- Braces the horizontal plate that carries a wafer arm against the vertical table of its lift, and passes three tubes from one side to the other.
- Datum: the corner between the table's front and the arm plate's underside.
- Table: reaches 54 mm down; M4 screws come through it from behind, 18 and 45 mm below the datum.
- Arm plate: M4 screws come down through it, 14 and 68 mm in front. From 80 mm on, the arm's flange lies under it.
- Tubes: two for air at up to 0.5 MPa, one for vacuum at -70 kPa. A coiled hose arrives on the left, the arm's hoses leave on the right. Every end has an M5 fitting, 7 mm across flats, with 3.5 mm of thread.
- Load: 30 N down, 108 mm in front of the table.
- Quantity: 60 a year.

The tubes have to be anchored where the moving hose ends, and the brace already stands there. So it serves as their bulkhead too: three M5 threads go straight through it, and no separate manifold is needed.

- **Thickness:** 8 mm. Two fittings meet in each hole with 3.5 mm of thread each, which leaves 1 mm between them. An M4 thread in the edge keeps 2 mm on each side.
- **Ports:** 15 mm apart, in a row 24 mm below the arm plate, so a spanner fits round each 7 mm hexagon.
- **Outline:** 54 mm along the table and 79 mm along the arm plate, 1 mm short of the arm's flange. The outer corner, far from both joints, is cut off at a slant.
- **Load:** the arm plate presses on the front end with about 30 x 108 / 79 = 41 N.

It is milled from 6061. Both screwed edges are finished in one cut, because they set the arm plate square to the table.

The part in build123d (millimetres):

```python
"""Gusset. Stiffens the arm plate, and is the bulkhead between the coiled hose and the arm's hoses.

The origin is on the table's front, 27 mm below the arm plate's underside and midway through the gusset's thickness; x points down, and z forward from the table.
"""

import math
from build123d import *

PITCH = {2.5: 0.45, 3: 0.5, 4: 0.7, 5: 0.8, 6: 1.0}
TABLE_L = 54
GUSSET_T, GUSSET_H, GUSSET_TOP, GUSSET_TOE = 8, 79, 23, 26
GUSSET_PORTS = [(-3, z) for z in (58, 43, 28)]  # extend, retract, vacuum
GUSSET_FOOT, GUSSET_BACK = [(x, 0) for x in (-9, 18)], [(0, z) for z in (14, 68)]  # its screws
DOWN = (Align.CENTER, Align.CENTER, Align.MAX)
CUT = Mode.SUBTRACT
CENTRE = [(0, 0)]


def on_x(x, spots=CENTRE, way=1):
    """Places at (y, z) on a face square to x; their z points out of that face."""
    return [Location(Plane((x, y, z), x_dir=(0, 1, 0), z_dir=(way, 0, 0))) for y, z in spots]


def on_y(y, spots=CENTRE, way=1):
    return [Location(Plane((x, y, z), x_dir=(1, 0, 0), z_dir=(0, way, 0))) for x, z in spots]


def on_z(z, spots=CENTRE, way=1):
    return [Location(Plane((x, y, z), x_dir=(1, 0, 0), z_dir=(0, 0, way))) for x, y in spots]


def about(width):
    return -width / 2, width / 2


def holes(places, d, depth):
    with Locations(*places):
        Cylinder(d / 2, depth, align=DOWN, mode=CUT)


def drilled(places, d, depth):
    """Blind holes that end in the point of a 118 degree drill."""
    holes(places, d, depth)
    with Locations(*(p * Pos(0, 0, -depth) for p in places)):
        Cone(0, d / 2, d / 2 / math.tan(math.radians(59)), align=DOWN, mode=CUT)


def tapped(places, m, depth):
    """Blind threads, drilled three pitches deeper."""
    drilled(places, m - PITCH[m], depth + 3 * PITCH[m])
    holes(places, m, depth)


back, front = about(TABLE_L)
with BuildPart() as part:
    with BuildSketch(Plane.XZ):
        Polygon((back, 0), (front, 0), (front, GUSSET_TOE), (back + GUSSET_TOP, GUSSET_H), (back, GUSSET_H), align=None)
    extrude(amount=GUSSET_T / 2, both=True)
    holes(on_y(GUSSET_T / 2, GUSSET_PORTS), 5, GUSSET_T)  # M5 air ports, a fitting on each side
    tapped(on_z(0, GUSSET_FOOT, -1) + on_x(back, GUSSET_BACK, -1), 4, 8)

result = part.part
```
